- Closes the foot of an instrument's front, below a moulded bezel. Seen and wiped with ethanol; takes only the push of a hand.
- Datum (mm): middle x = 0, front face of the steel frame y = 0, forward negative, bench z = 0.
- Frame: 2 thick, with 3.4 holes at x ±70, z 42 and x ±168, z 62; screws 2.9 × 9.5 come from behind.
- Bezel edges to meet with an even seam: y = −12 behind, z = 86 above, with R3 in the corner between them. Between y −12 and 0 the bezel is an open ring.
- Outline to continue: 380 wide, lower edge z 19, lower corners R25.
- Front to continue: flat at y −25 up to z 70, then the bezel's hollow curve, radius 33 about y −58, z 70. Beyond x ±165 this profile is swept round the corner, about an axis along y at x ±165, z 126. The bezel's outer edge is rounded R3.
- 1,200 a year.

The front has to run on into the bezel's hollow curve and its rounded corners, so I mould it in the same PC-ABS. It is a shallow shell with a 3 mm front wall, open towards the frame, and stays 0.3 mm short of the bezel at the rear and top edges.

The screws can't show, so they come from behind through the frame. The panel ends 12 mm in front of that frame, and four posts bridge the distance through the open ring of the bezel. Each post is 6.8 mm across at its root and tapers to the tip. Its pilot hole is 22.9 mm deep, 0.9 mm past the front wall's inner face. The screw needs less, but a solid post would leave a thick lump behind the visible face, and that would sink as it cools. Even a hollow post could leave a faint mark if it stood on the full 3 mm: its wall is 2.4 mm at the root, 80% of the front wall, where about 60% is the usual limit. So a groove 0.9 mm deep and 2 mm wide rings each root, and the post stands on 2.1 mm of wall. The largest circle that fits into the section of the joint is then 2.1 + 2.4² / (4 × 2.1) = 2.8 mm across, less than the front wall, so the joint doesn't cool last. On the full wall it would be 3 + 2.4² / (4 × 3) = 3.5 mm.

The outside has 0.6° of draft and the inside leans 3°. Exposed edges are rounded to 3 mm for wiping.

CAD program (FreeCAD, mm):

```python
"""Lower panel."""

import FreeCAD as App
import Part
from FreeCAD import Vector
from math import cos, radians, tan

X, Y, Z = Vector(1, 0, 0), Vector(0, 1, 0), Vector(0, 0, 1)
SIDES = (-1, 1)
WIDTH = 380
BOTTOM = 19
CORNER = 25
SEAM = 0.3
WALL = 3
DRAFT = 0.6
SHUT_OFF = 3  # lean of the panel's inside walls
CHIN_Z, CHIN_R = 70, 33  # the hollow chin starts at CHIN_Z
POD_Z = 126  # centre of the face's lower corners
PANEL_FRONT, PANEL_BACK, PANEL_TOP, EDGE_R = -25, -12, 86, 3  # the blend of the panel's edge runs on up the chin
STEEL = 2
BOSS_X = 168
GROOVE = 0.9  # depth of the grooves round the posts, which thin the wall there against sink marks

PANEL_SCREWS = [Vector(s * x, STEEL, z) for s in SIDES for x, z in ((70, 42), (BOSS_X, 62))]


def drafted(place, direction, r, height, taper=1):
    """A round block that narrows from place along direction."""
    return Part.makeCone(r, r - height * tan(radians(taper)), height, place, direction)


def outline(inset, y):
    """The housing's sides and bottom with their round corners, closed at POD_Z."""
    side, low, r = WIDTH / 2 - CORNER, BOTTOM + CORNER, CORNER - inset
    k = r * cos(radians(45))
    a, b = Vector(-side - r, y, POD_Z), Vector(-side - r, y, low)
    c, d = Vector(-side, y, low - r), Vector(side, y, low - r)
    e, f = Vector(side + r, y, low), Vector(side + r, y, POD_Z)
    curves = [
        Part.LineSegment(a, b),
        Part.Arc(b, Vector(-side - k, y, low - k), c),
        Part.LineSegment(c, d),
        Part.Arc(d, Vector(side + k, y, low - k), e),
        Part.LineSegment(e, f),
        Part.LineSegment(f, a),
    ]
    return Part.Wire([curve.toShape() for curve in curves])


def housing_form(inset=0, taper=DRAFT):
    """The lower front of the housing, inset all round, to just above the panel."""
    rim = inset + PANEL_BACK * tan(radians(taper - DRAFT))  # the inset holds at the lower panel's rear edge
    side = WIDTH / 2 - CORNER

    # hollow chin, carried round the lower corners
    y, r = PANEL_FRONT - CHIN_R, CHIN_R + inset
    a, b = Vector(side, y - r, CHIN_Z), Vector(side, y + r, CHIN_Z)
    c, d = Vector(side, y + r, -20), Vector(side, y - r, -20)
    chin = Part.Face(Part.Wire([
        Part.Arc(a, Vector(side, y, CHIN_Z + r), b).toShape(),
        Part.LineSegment(b, c).toShape(),
        Part.LineSegment(c, d).toShape(),
        Part.LineSegment(d, a).toShape(),
    ]))
    turn = chin.revolve(Vector(side, 0, POD_Z), -Y, 90)
    hollow = chin.extrude(X * (-2 * side)).multiFuse([turn, turn.mirror(Vector(0, 0, 0), X)]).removeSplitter()

    form = Part.makeLoft([outline(rim, 0), outline(rim + 50 * tan(radians(taper)), -50)], True, True)
    form = form.common(Part.makeBox(2 * WIDTH, 100, PANEL_TOP + 3, Vector(-WIDTH, -75, 0)))
    return form.cut(hollow).removeSplitter()


def front_rim(shape, front):
    """The edges between the front and the sides and bottom."""
    rim = []
    for e in shape.Edges:
        c = e.CenterOfMass
        if c.y < front + 0.1 and c.z < PANEL_TOP - 2 and (abs(c.x) > WIDTH / 2 - 9 or c.z < BOTTOM + CORNER):
            rim.append(e)
    return rim


def housing_room(taper=DRAFT):
    """The inside of the housing's front, its corners rounded with half the wall."""
    room = housing_form(WALL, taper)
    return room.makeFillet(WALL / 2, front_rim(room, PANEL_FRONT + WALL))


def panel_zone(gap=0):
    """The room that the lower panel takes in the housing's front."""
    back, top = PANEL_BACK - gap, PANEL_TOP - gap
    points = [(back, 0), (back, top), (back - 60, top + 60 * tan(radians(DRAFT))), (back - 60, 0), (back, 0)]
    side = Part.Face(Part.makePolygon([Vector(-WIDTH, y, z) for y, z in points]))
    zone = side.extrude(X * (2 * WIDTH))
    corner = [e for e in zone.Edges if (e.CenterOfMass - Vector(0, back, top)).Length < 0.1]
    return zone.makeFillet(3 - gap, corner)


def pilots(screws, thickness, depth):
    """Cored holes for thread-forming screws that come through a plate."""
    return [drafted(p - Y * thickness, -Y, 1.22, depth, DRAFT) for p in screws]


panel = housing_form().common(panel_zone(SEAM)).removeSplitter()
panel = panel.makeFillet(EDGE_R, front_rim(panel, PANEL_FRONT))
panel = panel.cut(housing_room(taper=SHUT_OFF))
grooves = [drafted(p + Y * (PANEL_FRONT - STEEL + WALL + 1), -Y, 5.4, GROOVE + 1, DRAFT) for p in PANEL_SCREWS]  # the posts fill their middles
panel = panel.cut(Part.makeCompound(grooves))
posts = [drafted(p + Y * (PANEL_FRONT - STEEL + 1), Y, 3.4, -PANEL_FRONT - 1, DRAFT) for p in PANEL_SCREWS]
panel = panel.multiFuse(posts).removeSplitter()
panel = panel.cut(Part.makeCompound(pilots(PANEL_SCREWS, STEEL, 22 + GROOVE)))

result = panel
Part.show(result)
```
